Two joints of a welding robot each need an input gear on the motor's shaft, so 800 are used a year. The shaft is 22 mm in diameter with a 6 mm key and an M6 thread in its end. Measured from that end toward the reducer, two crank gears run from 28 to 36 mm. They have 54 teeth of module 1 at 20°, on opposite sides, each 36 mm from the shaft's axis. In the other direction the motor's nose begins 30 mm back. It runs in grease at about 3,500 rpm, reverses all day and takes peaks of 10.6 Nm.

The centre distance fixes the teeth: 2 × 36 − 54 = 18, at module 1. Two gears share the load, so each mesh sees 10.6 / 0.009 / 2 = 590 N. Over 8 mm of face that is about 240 MPa at the tooth's root, with constant reversal, so I use 16MnCr5, hobbed and case-hardened.

The teeth run from 26 to 38 mm, 2 mm beyond the crank gears at each end. The neck behind them is 15 mm, under the 15.5 mm root, so the hob runs out freely. The hub is 36 mm across and covers 24 mm of shaft, ending 6 mm short of the motor's nose.

The shaft's end bears on the bottom of the bore, and an M6 screw through the pinion clamps it there, so it can't work on the key. The keyway is 6.06 mm wide, so the plain bore does the centring. A 3 mm groove at the bottom of the bore gives the keyway tool room to run out.

The model, in build123d:

```python
"""Large pinion."""

import math
from typing import NamedTuple
from build123d import *

LEAD_IN = 0.5
CLEAR = {3: 3.4, 4: 4.5, 5: 5.5, 6: 6.6, 8: 9, 10: 11, 12: 13.5, 16: 18}


def polar(r, degrees):
    return r * math.cos(math.radians(degrees)), r * math.sin(math.radians(degrees))


def rect(u0, u1, v0, v1, r=0):
    return [(u0, v0, r), (u1, v0, r), (u1, v1, r), (u0, v1, r)]


def bends(corners):
    """For each corner (u, v, radius) of a polygon: where its round begins, its middle and where it ends, or the sharp corner alone."""
    for k, corner in enumerate(corners):
        here, r = Vector(*corner[:2]), corner[2] if len(corner) > 2 else 0
        a, b = ((Vector(*corners[i % len(corners)][:2]) - here).normalized() for i in (k - 1, k + 1))
        half = math.acos(max(-1, min(1, a.dot(b)))) / 2
        yield (here + a * (r / math.tan(half)), here + (a + b).normalized() * (r / math.sin(half) - r), here + b * (r / math.tan(half))) if r else (here,)


def outline(corners):
    """The closed outline of a polygon with rounded corners."""
    turns, edges = list(bends(corners)), []
    for turn, following in zip(turns, turns[1:] + turns[:1]):
        if len(turn) == 3:
            edges.append(Edge.make_three_point_arc(*turn))
        if (following[0] - turn[-1]).length > 1e-5:
            edges.append(Edge.make_line(turn[-1], following[0]))
    return Wire(edges)


def sketch(corners, plane=Plane.XY):
    face = Face(outline(corners))
    return plane * (face if face.normal_at().Z > 0 else Face(outline(corners[::-1])))


def turn(profile, plane=Plane.XY, mode=Mode.ADD):
    """Revolves a profile of (radius, height) about the plane's normal, in the part that is being built."""
    revolve(plane * sketch(profile, Plane.XZ), Axis(plane.origin, plane.z_dir), mode=mode)


def pad(corners, plane, height, mode=Mode.ADD):
    """Extrudes a polygon in the part that is being built."""
    extrude(sketch(corners, plane), height, plane.z_dir, mode=mode)


class Servo(NamedTuple):
    """An AC servo. z = 0 is its mounting face, the shaft points to +z."""
    name: str
    frame: int
    body: int
    pilot: int
    pilot_height: float
    bolt_circle: int
    bolt: int
    flange: int
    stator_end: int
    brake_end: int
    length: int
    cap: int
    shaft: int
    shaft_length: int
    bearing: tuple
    grams: int

    @property
    def in_grease(self):
        """The large motors carry a pinion in a reducer's grease: they are ordered with an oil seal and a short keyed shaft."""
        return self.frame >= 80


SERVO_130 = Servo("AC servo motor 130 frame 1.5 kW 220 V 4.8 Nm 3000 rpm (5000 at most), short shaft 22 x 35, oil seal, 24 V brake, thermal protector, 17-bit absolute encoder", 130, 116, 110, 5, 145, 8, 13, 108, 143, 193, 100, 22, 35, (25, 52, 15), 7400)


class Cycloid(NamedTuple):
    """A two-stage cycloidal reducer. z = 0 is its output face, the motor lies toward +z."""
    name: str
    carrier: int
    body: int
    flange: int
    front: int
    flange_from: int
    flange_to: int
    rear: int
    bolt_circle: int
    bolt: int
    out_circle: int
    out_bolt: int
    module: float
    motor_at: int
    grams: int
    motor: Servo


RV_40 = Cycloid("cycloidal reducer size 40E, 121:1, 412 Nm, with angular contact main bearings and lip seal", 128, 160, 190, 10, 28, 48, 62, 175, 8, 90, 12, 1, 134, 9300, SERVO_130)
PINION_TEETH = 18
KEY_WIDTH = {22: 6, 16: 5}  # DIN 6885, by the shaft
PRESSURE_ANGLE, BACKLASH = 20, 0.06


def tooth_angle(module, teeth, r, backlash=BACKLASH):
    """Half of the angle that an involute tooth takes at a radius, in degrees."""
    pressure = math.radians(PRESSURE_ANGLE)
    here = math.acos(min(1, module * teeth / 2 * math.cos(pressure) / r))
    return math.degrees((math.pi * module / 2 - backlash) / (module * teeth) + math.tan(pressure) - pressure - math.tan(here) + here)


def gear_face(module, teeth):
    """A tooth lies on +x."""
    pitch = module * teeth / 2
    root, tip = pitch - 1.25 * module, pitch + module
    start = max(root + 0.3 * module, pitch * math.cos(math.radians(PRESSURE_ANGLE)))
    flank = [(r, tooth_angle(module, teeth, r)) for r in (start, pitch, tip)]
    foot = flank[0][1] + math.degrees(0.2 * module / root)
    edges = []
    for k in range(teeth):
        at = lambda r, a: polar(r, k * 360 / teeth + a)
        up, down = [at(r, -a) for r, a in flank], [at(r, a) for r, a in flank[::-1]]
        edges += [Edge.make_line(at(root, -foot), up[0]), Edge.make_three_point_arc(*up), Edge.make_three_point_arc(up[2], at(tip, 0), down[0]),
                  Edge.make_three_point_arc(*down), Edge.make_line(down[2], at(root, foot)), Edge.make_line(at(root, foot), at(root, 360 / teeth - foot))]
    return Face(Wire(edges))


class Pinion(NamedTuple):
    """z = 0 is the end of the motor's shaft, the teeth lie toward +z."""
    reducer: Cycloid
    hub: int
    depth: int
    shoulder: int
    neck: int
    teeth_from: int
    teeth_to: int


LARGE_PINION = Pinion(RV_40, 36, 24, 8, 15, 26, 38)
KEYWAY_RELIEF = 3  # the groove at the bottom of the bore
KEYWAY_PLAY = 0.06  # D10 by DIN 6885: the hardened pinion slides over the motor's key, and its end screw clamps it


def keyway_width(p):
    return KEY_WIDTH[p.reducer.motor.shaft] + KEYWAY_PLAY


def keyway_top(p):
    shaft = p.reducer.motor.shaft
    return shaft / 2 + 0.46 * KEY_WIDTH[shaft]


def pinion_blank(p):
    """The turned outline, as (radius, height)."""
    shaft, tip, hole = p.reducer.motor.shaft / 2, p.reducer.module * (PINION_TEETH / 2 + 1), CLEAR[KEY_WIDTH[p.reducer.motor.shaft]] / 2
    relief = keyway_top(p) + 0.3
    return [(hole, 0), (relief, 0), (relief, -KEYWAY_RELIEF), (shaft, -KEYWAY_RELIEF), (shaft, LEAD_IN - p.depth), (shaft + LEAD_IN, -p.depth), (p.hub / 2, -p.depth), (p.hub / 2, p.shoulder - 2), (p.hub / 2 - 2, p.shoulder),
            (p.neck / 2, p.shoulder, 1), (p.neck / 2, p.teeth_from), (tip, p.teeth_from), (tip, p.teeth_to - LEAD_IN), (tip - LEAD_IN, p.teeth_to), (hole, p.teeth_to)]


p = LARGE_PINION

half = keyway_width(p) / 2
with BuildPart() as gear:
    turn(pinion_blank(p))
    with BuildSketch(Plane.XY.offset(p.teeth_from)):
        Circle(p.hub / 2)
        add(gear_face(p.reducer.module, PINION_TEETH), mode=Mode.SUBTRACT)
    extrude(amount=p.teeth_to - p.teeth_from, mode=Mode.SUBTRACT)
    pad(rect(0, keyway_top(p), -half, half), Plane.XY.offset(-p.depth), p.depth - KEYWAY_RELIEF, Mode.SUBTRACT)

result = gear.part
```
